Between the input and the cam of a rotary table runs a short intermediate shaft. Distances are inwards from the joint face of the gear room's cover.

A 6004 ball bearing (20 x 42 x 12) stands at each end, one from -12 to 0, the other from 60 to 72. A shim 2 thick follows the outer bearing. Next comes a pressed-on, keyed wheel, bore 24, from 2 to 28, with a key 8 x 7 x 22. It takes 47.6 Nm at 42 mm radius from the input side. The shaft passes this on to a wheel of 57 teeth, module 2, 20° pressure angle, axis 81 away on the opposite side, teeth from 30 to 54, at a ratio of 57:24.

Both directions, splash oil, 200 a year. Teeth can't be ground here, and backlash should stay near 0.08 mm.

I make shaft and pinion in one piece, because the pinion then also serves as the shoulder for the wheel. It has 24 teeth of module 2 and is 28 mm wide, 2 mm more than the mating wheel at each side.

From the outer end the steps are 20.01 mm for bearing and shim, 24.03 mm for the pressed wheel, the 52 mm pinion, a 25 mm collar and 20.01 mm again. The collar spaces the pinion from the inner bearing and touches only its inner ring. Everything outside the pinion goes on from one end.

The two tooth forces, 1.1 and 2.0 kN, push the same way, as they act on opposite sides. They bend the 24 mm seat with about 32 Nm. With the 4 mm deep keyway that is some 30 MPa, so stiffness and seats set the size, not strength.

The shaft is turned from 42CrMo4, its keyway milled, its teeth hobbed to size. Nitriding follows, then grinding of the seats.

The model, in FreeCAD:

```python
"""Layshaft. Its axis is z, which runs inwards; the cover's joint face, the brief's zero, lies at z = -202 (GEAR_FACE)."""

import math

import FreeCAD as App
import Part
from FreeCAD import Vector


def polar(d, angle):
    return Vector(d / 2 * math.cos(math.radians(angle)), d / 2 * math.sin(math.radians(angle)), 0)


def pitch_d(gear):
    module, teeth, _ = gear
    return module * teeth


def tip_d(gear):
    module, teeth, _ = gear
    return module * (teeth + 2)


PRESS = 0.03
# module, teeth, backlash
LAY_PINION = (2, 24, 0.04)  # hobbed to size and nitrided, in place of ground teeth
GEAR_FACE = -202
BEARING_WALL = -142
BALL = (20, 42, 12)
BALL_SEAT = BALL[0] + 0.01
# width, height, length, depth in the shaft
LAY_KEY = (8, 7, 22, 4)  # DIN 6885 A
LAY_KEY_X = -187
LAY_BORE = 24
GEAR_END = -200
WHEEL_SEAT = -148
LAY_SEAT = -174
INNER_JOURNAL = [(25, BEARING_WALL), (BALL_SEAT, BEARING_WALL + BALL[2])]
# start, steps (diameter, end), edge chamfer
LAYSHAFT = (GEAR_FACE - BALL[2], [(BALL_SEAT, GEAR_END), (LAY_BORE + PRESS, LAY_SEAT), (tip_d(LAY_PINION), WHEEL_SEAT + 2), *INNER_JOURNAL], 0.5)


def contour(start, steps, edge):
    """Corners (r, z) of a row of steps. No chamfer is higher than its step."""
    points, radii = [], [-math.inf, *[d / 2 for d, _ in steps], -math.inf]
    for k, (d, end) in enumerate(steps):
        for z, way in ((start, 1), (end, -1)):
            rise = radii[k + 1] - radii[k + 1 - way]
            points += [(d / 2 - min(edge, rise), z), (d / 2, z + way * edge)][::way] if rise > 0 else [(d / 2, z)]
        start = end
    return points


def turned(shape):
    start, outside, edge = shape
    points = [*contour(start, outside, edge), (0, outside[-1][1]), (0, start)]
    profile = Part.makePolygon([Vector(r, 0, z) for r, z in [*points, points[0]]])
    return Part.Face(profile).revolve(Vector(0, 0, 0), Vector(0, 0, 1), 360)


def toothed_span(shape):
    """From where to where the largest step of a turned piece runs."""
    start, outside, _ = shape
    k = outside.index(max(outside))
    return outside[k - 1][1] if k else start, outside[k][1]


def line(a, b):
    return Part.LineSegment(a, b).toShape()


def corner_arc(before, corner, after, radius):
    """Start, middle and end of the arc that rounds a corner."""
    a, b = (before - corner).normalize(), (after - corner).normalize()
    half = a.getAngle(b) / 2
    middle = (a + b).normalize()
    reach = radius / math.tan(half)
    return corner + a * reach, corner + middle * (radius / math.sin(half) - radius), corner + b * reach


def tooth_gaps(shape, gear):
    """The gaps that a 20 degree hob leaves in the largest step; one lies on +x."""
    module, count, backlash = gear
    r, angle = pitch_d(gear) / 2, math.radians(20)
    base, root, top = r * math.cos(angle), r - 1.25 * module, max(shape[1])[0] / 2 + 0.1
    half_gap = (module * math.pi / 4 + backlash / 2) / r

    def flank(radius, side):
        roll = math.acos(min(1, base / radius))
        return polar(2 * radius, side * math.degrees(half_gap + math.tan(roll) - roll - math.tan(angle) + angle))

    low = max(base, root + 0.4 * module)
    first = flank(top, -1)
    next_gap = polar(2 * top, 360 / count + math.degrees(math.atan2(first.y, first.x)))
    arc_1 = corner_arc(flank(low, -1), flank(root, -1), flank(root, 1), 0.3 * module)
    arc_2 = corner_arc(flank(root, -1), flank(root, 1), flank(low, 1), 0.3 * module)
    gap = [
        Part.Arc(*[flank(radius, -1) for radius in (top, (low + top) / 2, low)]).toShape(),
        line(flank(low, -1), arc_1[0]),
        Part.Arc(*arc_1).toShape(),
        line(arc_1[2], arc_2[0]),
        Part.Arc(*arc_2).toShape(),
        line(arc_2[2], flank(low, 1)),
        Part.Arc(*[flank(radius, 1) for radius in (low, (low + top) / 2, top)]).toShape(),
        line(flank(top, 1), next_gap),
    ]
    teeth = Part.Wire([e.rotated(Vector(0, 0, 0), Vector(0, 0, 1), 360 * k / count) for k in range(count) for e in gap])
    start, end = toothed_span(shape)
    toothed = Part.Face(teeth).extrude(Vector(0, 0, end - start))
    return Part.makeCylinder(top + 1, end - start).cut(toothed).translated(Vector(0, 0, start))


def key_seat(d, key, z):
    width, height, length, in_shaft = key
    x, r, half = d / 2 - in_shaft, width / 2, (length - width) / 2
    slot = Part.Wire([
        line(Vector(x, r, z - half), Vector(x, r, z + half)),
        Part.Arc(Vector(x, r, z + half), Vector(x, 0, z + half + r), Vector(x, -r, z + half)).toShape(),
        line(Vector(x, -r, z + half), Vector(x, -r, z - half)),
        Part.Arc(Vector(x, -r, z - half), Vector(x, 0, z - half - r), Vector(x, r, z - half)).toShape(),
    ])
    return Part.Face(slot).extrude(Vector(height, 0, 0))


shaft = turned(LAYSHAFT)
shaft = shaft.cut(tooth_gaps(LAYSHAFT, LAY_PINION))
shaft = shaft.cut(key_seat(LAY_BORE, LAY_KEY, LAY_KEY_X))

result = shaft
Part.show(result)
```
